A small gearmotor turns a latch through one pair of spur gears, and the driving pinion is yours. Distances are from the motor's face.

- Motor shaft: 3 mm, 10 mm long, with a flat 1.2 mm from its axis. The motor's pilot ends at 1 mm.
- Plain bush in the housing: 5 mm bore, from 1.2 to 6.2 mm. It should take the tooth load off the motor.
- Driven gear: 33 teeth, module 0.5, 20° pressure angle, 7 mm wide from 6.4 to 13.4 mm, at 11.5 mm between centres.

The motor gives 0.7 N m and peaks at 1.0 N m. The pair runs slowly, in vacuum grease. Five a year are needed.

The centre distance leaves 13 teeth, on a pitch diameter of 6.5 mm. At 1.0 N m the tooth force is 308 N and the flanks see about 1,450 MPa, so the teeth are hobbed in 16MnCr5 and case-hardened to 60 HRC.

Pinion and journal are one piece, 12.2 mm long. The 4.98 mm journal runs in the bush right beside the teeth, where it takes most of their side load. It is thinner than the 5.25 mm root circle, so the hob can run out over it, and it is ground after hardening.

The 3 mm bore is broached with a flat to match the motor shaft, and carries the torque without a key. The pinion is glued to the shaft, as nothing else keeps it from sliding off. About 1.1 mm of steel remains between bore and tooth roots.

The model, in build123d:

```python
"""Release pinion. z = 0 is its toothed end, 13.4 from the motor's face; z runs toward the motor."""

import math
from build123d import *

MOTOR_SHAFT = 3
MOTOR_FLAT = 0.3
PRESSURE = 20
WORM_BUSH = (5, 7, 5)
SPUR_MODULE, SPUR_W, LATCH_W, SPUR_BACKLASH = 0.5, 3.5, 7, 0.06  # face widths in the shoulder drives and in the release
SPUR_RECESSES = {"worm gear": (28, 2), "release gear": (12.5, 4)}  # in the toothed end: diameter and depth
JOURNAL = WORM_BUSH[0] - 0.02  # of the worms, and of the pinions, whose own bushes keep the teeth's load off the gearheads
SPUR_GEARS = {  # teeth, face width, bore, hub, length; each bore has a flat, as its shaft has
    "worm gear": (64, SPUR_W, 5, 9, SPUR_W + 3), "shoulder pinion": (16, SPUR_W, 3, JOURNAL, SPUR_W + 5.2),
    "sear gear": (22, LATCH_W, 6, 9, LATCH_W + 3), "release gear": (33, LATCH_W, 6, 9, 10.2), "release pinion": (13, LATCH_W, 3, JOURNAL, LATCH_W + 5.2)}
FLATS = {MOTOR_SHAFT: MOTOR_SHAFT / 2 - MOTOR_FLAT, 5: 2, 6: 2.5}  # from a shaft's axis to its flat, by diameter
LOST_MOTION = 20
BREAK = 0.3  # lead-in chamfer


def polar(radius, angle):
    return radius * math.cos(math.radians(angle)), radius * math.sin(math.radians(angle))


def shape(points):
    """A polygon that faces up, whichever way its corners run."""
    area = sum(a[0] * b[1] - a[1] * b[0] for a, b in zip(points, [*points[1:], points[0]]))
    with BuildSketch() as face:
        Polygon(*(points if area > 0 else points[::-1]), align=None)
    return face.sketch


def rounded(points, radius):
    with BuildSketch() as face:
        add(shape(points))
        fillet(face.vertices(), radius)
    return face.sketch


def section(outside, inside=()):
    """Half section of a round piece about z. Both lists are (diameter, z), rising."""
    inside = inside or [(0, outside[0][1]), (0, outside[-1][1])]
    with BuildSketch(Plane.XZ) as half:
        add(shape([(d / 2, z) for d, z in [*outside, *inside[::-1]]]))
    return half.sketch


def step(d, low, high, start=0, end=0):
    """One diameter of a section, with a chamfer at either end: negative on a shaft, positive in a bore."""
    return ([(d + 2 * start, low), (d, low + abs(start))] if start else [(d, low)]) + ([(d, high - abs(end)), (d + 2 * end, high)] if end else [(d, high)])


def bore(d, low, high, *places, start=0, end=0, plane=Plane.XY):
    """Cuts round holes in the piece that is being built, along the plane's normal."""
    with BuildPart(mode=Mode.PRIVATE) as drill:
        revolve(section(step(d, low, high, start, end)), Axis.Z)
    add([plane.location * Pos(*place) * drill.part for place in places or [(0, 0)]], mode=Mode.SUBTRACT)


def slab(face, low, high, mode=Mode.ADD, plane=Plane.XY):
    """Extrudes a flat shape between two heights of the plane."""
    extrude(plane.offset(low) * face, amount=high - low, dir=plane.z_dir, mode=mode)


def oblong(x0, x1, y0, y1, radius=0):
    corners = [(x0, y0), (x1, y0), (x1, y1), (x0, y1)]
    return rounded(corners, radius) if radius else shape(corners)


def disc(d, at=(0, 0)):
    with BuildSketch() as face:
        with Locations(at):
            Circle(d / 2)
    return face.sketch


def involute(module, teeth, backlash):
    """Radii of base, pitch, tip and root, and half a tooth's angle at a radius."""
    pitch, pressure = module * teeth / 2, math.radians(PRESSURE)
    base = pitch * math.cos(pressure)

    def half(r):
        roll = math.acos(min(base / r, 1))
        return math.degrees(math.pi / 2 / teeth - backlash / 2 / pitch + math.tan(pressure) - pressure - math.tan(roll) + roll)

    return base, pitch, pitch + module, pitch - 1.25 * module, half


def gear_face(module, teeth, backlash, phase=0):
    """Involute teeth; the first stands at the angle phase."""
    base, pitch, tip, root, half = involute(module, teeth, backlash)
    radii = [max(base, root), pitch, tip]
    with BuildLine() as tooth:
        for way in (-1, 1):
            ThreePointArc(*[polar(r, way * half(r)) for r in radii])
            if base > root:
                Line(polar(root, way * half(base)), polar(base, way * half(base)))
        CenterArc((0, 0), tip, -half(tip), 2 * half(tip))
        CenterArc((0, 0), root, half(radii[0]), 360 / teeth - 2 * half(radii[0]))
    return Face(Wire([edge.rotate(Axis.Z, phase + 360 * k / teeth) for k in range(teeth) for edge in tooth.edges()]))


def spur_blank(kind):
    """Outside and pilot hole."""
    teeth, face, hole, hub, length = SPUR_GEARS[kind]
    tip, pilot, (recess, floor) = SPUR_MODULE * (teeth + 2), 2 * FLATS[hole], SPUR_RECESSES.get(kind, (0, 0))
    lead_in = 0 if kind == "worm gear" else (hole - pilot) / 2 + BREAK
    return [*step(tip, 0, face), *step(hub, face, length)], [*(step(recess, 0, floor) if recess else []), *step(pilot, floor, length, lead_in)]


def flatted_bore(kind):
    """The release gear's has a ridge in place of the flat, which leaves its sear free to run ahead."""
    d = SPUR_GEARS[kind][2]
    plain = disc(d) & oblong(-d, FLATS[d] + 0.02, -d, d)
    return plain + plain.rotate(Axis.Z, LOST_MOTION) if kind == "release gear" else plain


SPUR_SCREWS = {kind: SPUR_GEARS[kind][1] + 1.5 for kind in ("worm gear", "sear gear")}  # these have a set screw, at that height
SPUR_HOLES = [polar(9.7, 30 + 60 * k) for k in range(6)]  # they lighten the large gear
SPUR_HOLE_D = 8.5
kind = "release pinion"

teeth, face, hole, hub, length = SPUR_GEARS[kind]
with BuildPart() as gear:
    revolve(section(*spur_blank(kind)), Axis.Z)
    slab(flatted_bore(kind), 0, length, Mode.SUBTRACT)
    slab(disc(SPUR_MODULE * (teeth + 4)) - gear_face(SPUR_MODULE, teeth, SPUR_BACKLASH, phase=90 / teeth), 0, face, Mode.SUBTRACT)
    if kind in SPUR_SCREWS:
        bore(2, 0, hub / 2, (0, SPUR_SCREWS[kind]), plane=Plane.YZ)
    if kind == "worm gear":
        bore(SPUR_HOLE_D, 0, face, *SPUR_HOLES)

result = gear.part
```
